On a robot's rear deck this part holds a battery pack of 131 × 73 × 38 mm and 690 g, which slides in from the front before a separate cap is bonded on. Measured from the middle of the pack, the deck has 6.3 mm seats, 4.5 mm deep, 45 mm to each side and 14 mm behind, one of them lengthened sideways; M3 threads 70.5 mm to each side; and a central channel 30 mm wide and 10 mm deep. In the channel, 8 mm ahead of the middle, a 23.5 mm well holds the socket, whose mounting face lies 18.5 mm below the deck with an 18 × 2 O-ring round its flange. The mating M14 panel plug has an 18 mm flange and stands 6.5 mm out from its wall. Gloved hands change the battery in the rain, without tools; 200 are needed a year.

A hollow box with a keel, pegs and a plug guard would need a mould with several moving cores, which 200 a year do not repay. I print it in PA12 powder, with side walls of 3.2 mm, thinned to 1.3 mm by the groove above each foot, and a floor of 2.7 mm.

The keel, 26 mm wide and 9.5 mm deep, fits the channel with 0.5 mm below it and gives room for the plug's nut and leads. Two 6 mm pegs, 4 mm long, enter the deck's seats. Being behind the middle, they allow only one way round, and they keep side loads off the plug.

A ring of 22.5 mm outside and 18.6 mm inside stands 1 mm beyond the plug and guards its contacts. It ends 1.5 mm above the socket's mounting face and so squeezes the 2 mm O-ring by a quarter.

A strap down each side ends in a foot with a 5.5 mm hole for the ferrule of a captive knurled screw. The stock screw's knob, 6 mm across and 8 mm long, would lie half sunk in the 6.8 mm groove above the foot, where gloved fingers cannot pinch it. So I order the screws, 400 a year, with a 6 mm stem that runs 38 mm up the groove from the ferrule to a knob 15 mm across and 10 mm high, 2 mm clear above the strap. An eye round the top 8 mm of the groove, with a wall of 1.6 mm, steadies the stem and keeps a knock on the knob from bending the M3 thread 47 mm below. The ferrule, 6.4 mm across its rim, goes in through the eye. The knobs end 57 mm above the deck, 11.5 mm higher than the case, and I ask the designer of the arm's control to keep the forearm off them too. The open end has a stepped lip for the cap's glue.

The model, in CadQuery:

```python
"""Battery case."""

import cadquery as cq

BATTERY = (138, 80, 44)
BATTERY_SEAM = -20
BATTERY_LUGS = ((70.5, 0), (-70.5, 0))
BATTERY_FOOT = 8
BATTERY_CROWN = 3
CELL_PACK = (131, 73, 38)  # 7 x 2 cells of 18.6 x 65.3 in their wrap, with the protection board across their ends
BATTERY_FLOOR, BATTERY_PLUG_Y, BATTERY_PEGS, BATTERY_PEG = 2.7, -8, ((45, 14), (-45, 14)), (6, 4)
BATTERY_LIP_GAP = 0.25
FERRULE_D = 5.5
KEEL_HALF, KEEL_DEPTH, KEEL_WALL, KEEL_END = 13, 9.5, 2, -38.5  # under the battery, for its plug's nut and leads
PLUG_GUARD = (22.5, 18.6, 7.5)


def both_sides(*half):
    """The corners of an outline that is symmetric about x = 0, from those of its right half."""
    return [*half, *((-x, *rest) for x, *rest in reversed(half) if x)]


def outline(*corners):
    """A polygon through corners (x, y) or (x, y, radius)."""
    points = [c[:2] for c in corners]
    sketch = cq.Sketch().polygon([*points, points[0]])
    for x, y, radius in (c for c in corners if len(c) > 2):
        sketch = sketch.reset().vertices(cq.selectors.NearestToPointSelector((x, y, 0))).fillet(radius)
    return sketch.reset()


def along_y(sketch, a, b):
    """A sketch in x and z, extruded from y = a to y = b."""
    return cq.Workplane("XZ", origin=(0, b, 0)).placeSketch(sketch).extrude(b - a)


def along_z(sketch, a, b):
    """A sketch in x and y, extruded from z = a to z = b."""
    return cq.Workplane("XY", origin=(0, 0, a)).placeSketch(sketch).extrude(b - a)


def discs(points, d, a, b):
    return cq.Workplane("XY", origin=(0, 0, a)).pushPoints(points).circle(d / 2).extrude(b - a)


def keel_plan(inset=0):
    half, radius = KEEL_HALF - inset, KEEL_HALF - 0.5 - inset
    return outline(*both_sides((half, KEEL_END + inset, 4 - inset), (half, BATTERY_PLUG_Y + half, radius)))


def battery_section(half, low, high, radius):
    """Its top is arched."""
    return outline(*both_sides((half, low, radius), (half, high, radius), (0, high + BATTERY_CROWN, 1100)))


def battery_form():
    """The leads lie in the keel, from the plug to the pads of the pack's protection board, which stand clear of the case until the cap goes on."""
    width, depth, height = BATTERY
    cells = battery_section(CELL_PACK[0] / 2 + 0.3, BATTERY_FLOOR, BATTERY_FLOOR + CELL_PACK[2] + 0.1, 8)
    return (
        along_y(battery_section(width / 2, 0, height - 0.5, 7), -depth / 2, depth / 2)
        .faces("<Y or >Y").edges().fillet(4)
        .union(along_z(keel_plan(), -KEEL_DEPTH, BATTERY_FLOOR))
        .cut(along_y(cells, -CELL_PACK[1] / 2 - 0.3, CELL_PACK[1] / 2 + 0.3))
        .cut(along_z(keel_plan(KEEL_WALL), KEEL_WALL - KEEL_DEPTH, BATTERY_FLOOR))
    )


def battery_lip(grow, a, b):
    keel = KEEL_HALF - KEEL_WALL / 2 + grow
    section = battery_section(BATTERY[0] / 2 - 1.5 + grow, 1.3 - grow, BATTERY[2] - 1.8 + grow, 7)
    keel_section = outline(*both_sides((keel, KEEL_WALL / 2 - KEEL_DEPTH - grow), (keel, BATTERY_FLOOR)))
    return along_y(section, a, b).union(along_y(keel_section, a, b))


everything = cq.Sketch().rect(198, 198)
case = (
    battery_form()
    .cut(along_y(everything, -99, BATTERY_SEAM - 3))
    .cut(along_y(everything, -99, BATTERY_SEAM + 0.4).cut(battery_lip(-BATTERY_LIP_GAP / 2, -99, BATTERY_SEAM + 0.4)))
)

# a strap down each side ends in the foot that is screwed to the deck
strap = along_y(
    outline((66.5, 0), (75, 0), (75, BATTERY_FOOT, 1.5), (70.5, BATTERY_FOOT + 2), (70.5, BATTERY[2] + 1, 7), (52, BATTERY[2] + 1),
            (52, BATTERY[2] - 1), (66.5, BATTERY[2] - 1, 5)),
    -11, 11)
case = case.union(strap).union(strap.mirror("YZ"))

# An eye at the top of each groove steadies the captive screw's 6 stem, whose knob stands 2 above it
case = (
    case.union(discs(BATTERY_LUGS, 10, BATTERY[2] - 7, BATTERY[2] + 1))
    .cut(discs(BATTERY_LUGS, FERRULE_D, 0, BATTERY_FOOT))
    .cut(discs(BATTERY_LUGS, 6.8, BATTERY_FOOT, BATTERY[2] + 2))
)

# Two pegs, off the middle, seat the case one way round and keep side loads from its plug
case = case.union(discs(BATTERY_PEGS, BATTERY_PEG[0], -BATTERY_PEG[1], 0).faces("<Z").edges().chamfer(1))

# The plug's flange and nut clamp the keel's floor, and a guard stands 1 beyond it
guard = (
    cq.Workplane("XZ", origin=(0, BATTERY_PLUG_Y, 0))
    .polyline([
        (PLUG_GUARD[1] / 2, -KEEL_DEPTH),
        (PLUG_GUARD[0] / 2, -KEEL_DEPTH),
        (PLUG_GUARD[0] / 2, 0.8 - KEEL_DEPTH - PLUG_GUARD[2]),
        (PLUG_GUARD[0] / 2 - 0.6, -KEEL_DEPTH - PLUG_GUARD[2]),
        (PLUG_GUARD[1] / 2, -KEEL_DEPTH - PLUG_GUARD[2]),
    ])
    .close()
    .revolve(360, (0, 0, 0), (0, 1, 0))
)
case = case.union(guard).cut(discs([(0, BATTERY_PLUG_Y)], 14.3, -KEEL_DEPTH, 0))

result = case
```
